At the top of a filling nozzle a round stem passes out of the product space to the air cylinder that lifts it. This part closes the nozzle there and seals the stem.

Datum: the nozzle body's top face, on the stem's axis.

- Body: 18 mm bore, mouth opened to 19.2 mm; flange 46 mm across; side passage from 31 mm down.
- Stem: 10 mm, stroke 20 mm. When it is down, spanner flats start 4 mm above the datum, and no seal may touch them. A nut comes down to 11.8 mm.
- Two posts, 8 mm outside, stand on this part at (13, 13) and (−13, −13) and carry the cylinder. M4 screws run through them into the body.
- Product at up to 0.3 MPa.
- Dismantled for washing, at up to 80 °C.
- 500 a year.

Two leaks have to be stopped, one along the stem and one along the body's bore. I use an O-ring for each, in a piece turned from 304.

A 6 mm flange, 46 mm across like the body's, lies between posts and body, and the post screws hold it through 4.5 mm holes. A spigot 10 mm long and 17.8 mm across enters the bore, with a 1 mm lead, and stays well above the side passage.

The grooves lie at different heights. The 14 x 2 ring sits outside on the spigot, 5 mm down, and the 10 x 2 ring sits inside the flange, 2 mm up. Side by side they would leave only 0.7 mm of metal between them. The inner groove ends 3.3 mm above the datum, just below the stem's flats.

Both grooves are 1.65 mm deep to the mating surface, which squeezes the 2 mm cords by 17.5%. The stem hole is 10.5 mm, so only the ring touches the stem.

CAD program (FreeCAD, mm):

```python
"""Gland."""

import FreeCAD as App
import Part
from FreeCAD import Vector

CLEAR = {3: 3.4, 4: 4.5, 5: 5.5, 6: 6.6, 8: 9, 10: 11}
NOZZLE_BORE = 18
NOZZLE_FLANGE = 46
GLAND_T, GLAND_SPIGOT, GLAND_BORE, GLAND_GROOVE_W = 6, 10, 10.5, 2.65
GLAND_OUTER, GLAND_INNER = (14.7, -5), (13.3, 2)  # root and height of the grooves for O-rings 14 x 2 and 10 x 2
POSTS = [(-13, -13), (13, 13)]

GLAND_OUTSIDE = [(NOZZLE_BORE / 2 - 0.6, -GLAND_SPIGOT), (NOZZLE_BORE / 2 - 0.1, 1 - GLAND_SPIGOT), (NOZZLE_BORE / 2 - 0.1, 0),
                 (NOZZLE_FLANGE / 2, 0), (NOZZLE_FLANGE / 2, GLAND_T)]

profile = [(GLAND_BORE / 2, -GLAND_SPIGOT), *GLAND_OUTSIDE, (GLAND_BORE / 2, GLAND_T)]
points = [Vector(r, 0, z) for r, z in profile]
gland = Part.Face(Part.makePolygon(points + points[:1])).revolve(Vector(0, 0, 0), Vector(0, 0, 1), 360)

outer_base = Vector(0, 0, GLAND_OUTER[1] - GLAND_GROOVE_W / 2)
outer_groove = Part.makeCylinder(GLAND_OUTER[0], GLAND_GROOVE_W, outer_base).cut(
    Part.makeCylinder(GLAND_OUTER[0] / 2, GLAND_GROOVE_W, outer_base)
)
inner_groove = Part.makeCylinder(
    GLAND_INNER[0] / 2, GLAND_GROOVE_W, Vector(0, 0, GLAND_INNER[1] - GLAND_GROOVE_W / 2)
)
post_holes = [Part.makeCylinder(CLEAR[4] / 2, GLAND_T, Vector(x, y, 0)) for x, y in POSTS]

result = gland.cut([outer_groove, inner_groove, *post_holes])
Part.show(result)
```
